When a rover's arm reaches the end of its lift, a lever on the shoulder shaft swings forward into a rubber buffer, 50 mm across with an M10 stud, and this part holds that buffer inside the body. From the shaft's axis, the buffer's mounting face is 30 mm ahead and its centre 94 mm below, 29 mm in from the side plate's inner face; two M6 bolts that already pass through the plate are 47 mm ahead, 73 and 115 mm below. A stalled winch pushes the buffer forward with 2.4 kN. Two a year are needed.

The push runs parallel to the side plate but 29 mm away from it, so the part has to turn a corner and resist bending there. A length of 50 × 50 × 6 mm angle in 6061-T6 does that with two saw cuts and three holes.

- One leg lies on the side plate with two 6.6 mm holes, 42 mm apart and 17 mm from the heel, on the existing bolts. The other stands across the push with an 11 mm hole for the stud.
- It is 70 mm long. At the root of the buffer's leg, 2,400 × 23 / (70 × 6² / 6) gives about 130 MPa.
- At the two bolt holes only 57 mm of width is left, and the stress reaches at most about 190 MPa. 6061-T6 yields near 275 MPa.
- The length also leaves 14 mm from each bolt's centre to the sawn end.
- Tumbling takes off the burrs.

The part in OpenSCAD (millimetres):

```openscad
/* Stop bracket. The origin is on the heel, level with the buffer's centre; x runs along the angle, which stands upright in the rover, y in from the side plate and z forward. */

$fn = 96;

// ISO 273 medium
CLEAR_6 = 6.6;
CLEAR_10 = 11;
BODY_Y = 190;
SIDE_T = 2;
INSIDE_Y = BODY_Y - SIDE_T;
UPRIGHT_X = 72;
UPRIGHT_BOLTS = [166, 208];
SHOULDER = [25, 281];
RING_L = 18;
RING_AT = 1;
LEVER_T = 20;
LEVER_Y = INSIDE_Y - RING_AT - RING_L - LEVER_T / 2;
BUFFER_H = 30;
BUFFER_Z = (UPRIGHT_BOLTS[0] + UPRIGHT_BOLTS[1]) / 2;
STOP_ANGLE = 50;
STOP_ANGLE_T = 6;
STOP_ANGLE_L = 70;
STOP_ANGLE_X = SHOULDER[0] + BUFFER_H;
eps = 1;

// A drilled hole, up along z from the origin.
module hole(d, depth) {
    translate([0, 0, -eps])
        cylinder(d = d, h = depth + 2 * eps);
}

module bar() {
    translate([-STOP_ANGLE_L / 2, 0, 0])
        rotate([90, 0, 90])
            linear_extrude(STOP_ANGLE_L) {
                square([STOP_ANGLE, STOP_ANGLE_T]);
                square([STOP_ANGLE_T, STOP_ANGLE]);
            }
}

difference() {
    bar();

    for (z = UPRIGHT_BOLTS)
        translate([z - BUFFER_Z, 0, UPRIGHT_X - STOP_ANGLE_X])
            rotate([-90, 0, 0])
                hole(CLEAR_6, STOP_ANGLE_T);

    translate([0, INSIDE_Y - LEVER_Y, 0])
        hole(CLEAR_10, STOP_ANGLE_T);
}
```
